When a robot's dust bin has to be emptied by hand, the owner opens this lid with a fingernail; at all other times it must stay tight and let the dust be seen. It closes an opening of 50 × 112 mm with 6 mm corners, which lies in a recess 2 mm deep and 2.6 mm wider all round, and a foam ring, squeezed to 2.1 mm against the opening's upright wall, needs 3 mm of depth and something firm behind it. The bin slides in under the rear rim of the robot's shell, only 0.3 mm above its top, the central vacuum may pull the lid inward with up to 20 kPa, and we need 20,000 a year.

With 0.3 mm of room above, the lid must lie flush, and that rules out a handle, a hinge or a catch on top. It is a flat plate, 2 mm thick, 54.8 × 116.8 mm, with 0.2 mm of play in the recess. The foam ring's grip holds it.

Suction presses it down onto a ledge 2.4 mm wide. At 20 kPa the 50 mm span bends to 0.02 × 50² / 8 ÷ (2² / 6) = 9 MPa, well within what ABS takes, so it needs no stiffening ribs.

One rib runs round underneath, 1.3 mm thick and 3 mm deep, set 2.1 mm in from the opening's wall. It backs the foam ring and centres the lid.

At one long edge a shallow round notch lets a fingernail in. At the top it is an arc of a 12 mm circle, 7.7 mm wide, and cuts 1.4 mm into the edge. The ledge below reaches 1 mm farther in, so with a notch of that size straight through the plate the nail would land on the ledge and find nothing to get under. In the lower 1 mm of the plate the circle is therefore 14 mm across, on the same centre; that leaves a lip 1 mm thick that overhangs by 1 mm, and it opens downward, so the mould still needs no slide. The part is injection moulded in smoked clear ABS, drawn straight, with no slides.

The model, in build123d:

```python
"""Bin lid."""

from build123d import *

WALL = 2
DRAFT = 0.6
BIN_TOP = 65.7
LID = (-98, -48, -56, 56)
SUBTRACT = Mode.SUBTRACT


def outline(points, r=0):
    """A polygon; r is one corner radius, or one for each corner."""
    turn = sum(a[0] * b[1] - a[1] * b[0] for a, b in zip(points, [*points[1:], points[0]]))
    radii = list(r) if isinstance(r, (tuple, list)) else [r] * len(points)
    with BuildSketch() as sketch:
        Polygon(*(points if turn > 0 else points[::-1]), align=None)
        for point, radius in zip(points, radii):
            if radius:
                fillet(sketch.vertices().sort_by_distance(point)[0], radius)
    return sketch.sketch


def rect(x0, x1, y0, y1, r=0):
    return outline([(x0, y0), (x1, y0), (x1, y1), (x0, y1)], r)


def discs(places, d):
    with BuildSketch() as sketch:
        with Locations(*places):
            Circle(d / 2)
    return sketch.sketch


def disc(d, at=(0, 0)):
    return discs([at], d)


def prism(sketches, z0, z1, lean=DRAFT, on=Plane.XY):
    """Each face of the sketches extruded from z0, where it has its size, to z1; its sides lean in by the draft angle."""
    way, solids = Vector(0, 0, z1 - z0), []
    for sketch in sketches if isinstance(sketches, list) else [sketches]:
        for face in sketch.faces():
            solid = Solid.extrude(Pos(0, 0, z0) * face, way)
            if lean:
                sides = [f for f in solid.faces() if abs(f.normal_at().Z) < 0.5]
                solid = solid.draft(sides, Plane((0, 0, z0), z_dir=way), lean)
            solids.append(on.location * solid)
    return solids


def pad(sketches, z0, z1, lean=DRAFT, on=Plane.XY):
    add(prism(sketches, z0, z1, lean, on))


def pocket(sketches, z0, z1, lean=DRAFT, on=Plane.XY):
    add(prism(sketches, z0, z1, lean, on), mode=SUBTRACT)


def lid_plan(grow):
    return rect(LID[0] - grow, LID[1] + grow, LID[2] - grow, LID[3] + grow, 6 + grow)


ceiling = BIN_TOP - WALL
with BuildPart() as part:
    pad(lid_plan(2.4), ceiling, BIN_TOP, 0)
    pad(lid_plan(-2.1) - lid_plan(-3.4), ceiling, ceiling - 3, 0)
    pocket(disc(12, (LID[0] - 7, 0)), ceiling, BIN_TOP, 0)  # for a fingernail
    pocket(disc(14, (LID[0] - 7, 0)), ceiling, BIN_TOP - 1, 0)  # leaves a lip for the nail to lift

result = part.part
```
